Two fixed wedges divide an actuator's round chamber and stop its vanes; that makes 12,000 a year, all identical. Datum: shaft axis and chamber middle, wedge along +x.

It fills the space between a 24 mm turning hub and a 54 mm bore, with floors at ±22 mm and R2.5 corners. At the ends of the swing the vanes' middle planes stand 39.5 degrees either side of x, and their rubber faces 3 mm off those planes. Vane roots thicken inside 18.4 mm radius.

A rubber frame, 2.3 mm wide, must seal to hub, bore and floors in the plane y = 0. M5 bolts come through the bore at (y -6, z 9) and (y 6, z -9), tips at x = 18.7 mm. The floors have 4.2 mm locating holes, 2.5 deep, at (19.5, 4.4) above and (19.5, -4.4) below. A rubber plug, 3.4 x 3.2 mm, takes up end play.

Air enters at (21, ±9) in the lower floor, or through the bore at (y 7, z 9) and (y -7, z -9), and must reach the nearer flank. Side force: 660 N.

Twelve thousand identical wedges justify a die, so this is A380, cast across its length, with the stop faces, nose and ends milled afterwards. Three hollows in each flank keep the walls even.

It is 43.9 mm long, 0.1 mm under the chamber, and its nose clears the hub by 0.3 mm. The flat stop faces on its flanks start at 17 mm radius; inside that the flanks fall back to clear the roots.

The seal groove is 2.4 mm wide, its floor 1.8 mm from every surface sealed. The 4.6 mm nose leaves 1.1 mm of land on each side of it.

One 4 mm peg at each end keys it into the floors. If the pegs took the whole 660 N, they would see 26 MPa in shear. The bolts get about 7.6 mm of thread. A blind hole in the lower end holds the rubber plug. Channels 3.2 x 2.5 mm lead the floor's air to the flanks, and 3.6 mm holes in the back feed two of the hollows.

The part in FreeCAD (millimetres):

```python
"""Stopper."""

import FreeCAD as App
import Part
from FreeCAD import Vector
from math import asin, cos, degrees, radians, sin, sqrt, tan

OVER_PADS = 78
CORE_DRAFT = 3
LEAD_IN = 0.3
CAST_R = 0.8
BORE_D, CHAMBER_L = 54, 44  # for 11.8 N m at 0.5 MPa after the seals' drag
PORT_Y, BOLT_Y, HOLE_Z = 7, 6, 9  # y of the bore's air inlets, y of the bolts, and z of both, each way from the chamber's middle
AXIAL_Y = 9
BOLT_L = 14
SEAL_WASHER_T = 1
SEAL_RECESS_DEPTH = 7.3
PITCH = {5: 0.8}
TAP_DRILL = {5: 4.2}
DRILL_POINT, TAP_RUN_OUT = 140, 1.6  # degrees; pitches of drilled hole under a thread
HUB_D = 24
VANE_T = 4
BUMPER_T = 1
LIP_GAP = 0.3
SWING = 101  # at first touch; the bumpers yield up to 1 degree each, within 100 +4/0
STOPPER_L, NOSE_R, BACK_R = CHAMBER_L - 0.1, HUB_D / 2 + LIP_GAP, BORE_D / 2
NOSE_LAND, STOP_FROM, BACK_EDGE_R = 4.6, 17, 3  # clear the vanes' roots and the floors' corners
STOP_ANGLE = (180 - SWING) / 2
STOP_OFFSET = VANE_T / 2 + BUMPER_T
STOPPER_WIDEST = BACK_R * cos(radians(STOP_ANGLE) - asin(STOP_OFFSET / BACK_R))
SEAL_GROOVE_W = 2.4
SEAL_SEAT = 1.8
HOLLOW_Y, HOLLOW_W = 6.9, 7  # cores in the stop faces
HOLLOWS = [(-14.9, 2.8), (-0.3, 7.6), (11.3, 10)]  # their middles and lengths
AIR_HOLE_D, CHANNEL_W, CHANNEL_DEPTH = 3.6, 3.2, 2.5
PEG_X, PEG_Y, PEG_D, PEG_H = 19.5, 4.4, 4, 2  # keys the stopper into both floors
PEG_HOLE_D, PEG_HOLE_DEPTH = 4.2, 2.5  # here the flat-bottomed hole for the rubber plug, the same size as the floors' locating holes
BOLT_SEAT = OVER_PADS / 2 - SEAL_RECESS_DEPTH
BOLT_THREAD_END = BOLT_SEAT + SEAL_WASHER_T - BOLT_L - 1.5 * PITCH[5]

X, Y, Z = Vector(1, 0, 0), Vector(0, 1, 0), Vector(0, 0, 1)


def slope(angle):
    return tan(radians(angle))


def polar(r, angle):
    return r * cos(radians(angle)), r * sin(radians(angle))


def half_section(*points):
    """A closed outline of (radius, z), to revolve about z."""
    corners = [Vector(r, 0, z) for r, z in points]
    return Part.Face(Part.makePolygon(corners + corners[:1]))


def at_height(edges, z):
    return [e for e in edges if abs(e.BoundBox.ZMin - z) < 1e-3 and abs(e.BoundBox.ZMax - z) < 1e-3]


def point_length(d):
    return d / 2 / slope(DRILL_POINT / 2)


def tapped(d, depth):
    """A tapped hole with its tap drill's run-out, going down from z = 0."""
    core, bottom = TAP_DRILL[d], depth + TAP_RUN_OUT * PITCH[d]
    section = half_section((0, 0), (d / 2 + LEAD_IN, 0), (d / 2, -LEAD_IN), (d / 2, -depth), (core / 2, -depth),
                           (core / 2, -bottom), (0, -bottom - point_length(core)))
    return section.revolve(Vector(0, 0, 0), Z, 360)


def rounded_rectangle(length, width, radius, z):
    """A centred outline at height z."""
    x, y = length / 2 - radius, width / 2 - radius
    arcs = [Part.makeCircle(radius, Vector(cx, cy, z), Z, start, start + 90)
            for cx, cy, start in ((x, y, 0), (-x, y, 90), (-x, -y, 180), (x, -y, 270))]
    lines = [Part.makeLine(a.Vertexes[-1].Point, b.Vertexes[0].Point) for a, b in zip(arcs, arcs[1:] + arcs[:1])]
    return Part.Wire([edge for pair in zip(arcs, lines) for edge in pair])


def cored(length, width, radius, depth, angle, floor=CAST_R):
    """A cast or moulded pocket with draft and a rounded floor, going down from z = 0."""
    inset = depth * slope(angle)
    pocket = Part.makeLoft([rounded_rectangle(length - 2 * inset, width - 2 * inset, radius - inset, -depth),
                            rounded_rectangle(length, width, radius, 0)], True, True)
    return pocket.makeFillet(floor, at_height(pocket.Edges, -depth))


def on_pad(side, y, z, x):
    """A place at (side * x, y, z), its own z pointing to +x for side 1 and to -x for side -1."""
    return App.Placement(Vector(side * x, y, z), App.Rotation(Y, side * 90))


def drum(radius, length, edge):
    """A cylinder with rounded rims, to trim what lies in the chamber."""
    room = Part.makeCylinder(radius, length, Vector(0, 0, -length / 2))
    return room.makeFillet(edge, [e for e in room.Edges if isinstance(e.Curve, Part.Circle)])


def block(length, width, height, x, y, z):
    """A box centred on (x, y, z)."""
    return Part.makeBox(length, width, height, Vector(x - length / 2, y - width / 2, z - height / 2))


def flank_point(radius, side):
    """Where a stop face lies at that radius."""
    return polar(radius, side * (STOP_ANGLE - degrees(asin(STOP_OFFSET / radius))))


def flank_outline(side):
    """From the nose outward: the relief for the vane's root, then the stop face."""
    return [(sqrt(NOSE_R ** 2 - NOSE_LAND ** 2 / 4), side * NOSE_LAND / 2), flank_point(STOP_FROM, side), flank_point(BORE_D, side)]


def stopper_wedge():
    """Its flanks lie flat on the vanes' bumpers at both ends of the swing."""
    z = -CHAMBER_L / 2
    points = [Vector(x, y, z) for x, y in flank_outline(-1) + flank_outline(1)[::-1]]
    nose = Part.Arc(points[-1], Vector(NOSE_R, 0, z), points[0]).toShape()
    return Part.Face(Part.Wire(Part.makePolygon(points).Edges + [nose])).extrude(Vector(0, 0, CHAMBER_L))


def stopper_cores():
    """Three hollows in each flank; the one opposite a side port is open to the back."""
    depth = STOPPER_WIDEST - NOSE_R + 2
    flare = 2 * depth * slope(CORE_DRAFT)
    cores = []
    for z, length in HOLLOWS:
        hollow = cored(length + flare, HOLLOW_W + flare, 2, depth, CORE_DRAFT)
        for side in (1, -1):
            place = on_pad(-1, side * HOLLOW_Y, side * z, depth - STOPPER_WIDEST)
            cores.append(hollow.transformed(place.toMatrix()))
    for side in (1, -1):
        cores.append(Part.makeCone(AIR_HOLE_D / 2, AIR_HOLE_D / 2 + 5 * slope(5), 5,
                                   Vector(STOPPER_WIDEST, side * PORT_Y, side * HOLE_Z), X))
    return cores


end = STOPPER_L / 2
stopper = stopper_wedge().common(drum(BACK_R, STOPPER_L, BACK_EDGE_R))
# seal grooves at nose and back
for x in (HUB_D / 2, BORE_D / 2):
    stopper = stopper.cut(block(2 * SEAL_SEAT, SEAL_GROOVE_W, 2 * CHAMBER_L, x, 0, 0))
for core in stopper_cores():
    stopper = stopper.cut(core)
for z in (CHAMBER_L / 2, -CHAMBER_L / 2):
    stopper = stopper.cut(block(2 * BORE_D, SEAL_GROOVE_W, 2 * SEAL_SEAT, 0, 0, z))
for y in (AXIAL_Y, -AXIAL_Y):  # from the axial ports to the flanks
    stopper = stopper.cut(block(2 * BORE_D, CHANNEL_W, 2 * CHANNEL_DEPTH, 0, y, -end))
for side in (1, -1):
    stopper = stopper.fuse(Part.makeCylinder(PEG_D / 2, PEG_H, Vector(PEG_X, side * PEG_Y, side * end), Z * side))
stopper = stopper.removeSplitter()
stopper = stopper.makeChamfer(LEAD_IN, at_height(stopper.Edges, end + PEG_H) + at_height(stopper.Edges, -end - PEG_H))
stopper = stopper.cut(Part.makeCylinder(PEG_HOLE_D / 2, PEG_HOLE_DEPTH, Vector(PEG_X, PEG_Y, -end)))
bolt_hole = tapped(5, BACK_R + 1 - BOLT_THREAD_END)
for side in (1, -1):
    stopper = stopper.cut(bolt_hole.transformed(on_pad(1, -side * BOLT_Y, side * HOLE_Z, BACK_R + 1).toMatrix()))

result = stopper.removeSplitter()
Part.show(result)
```
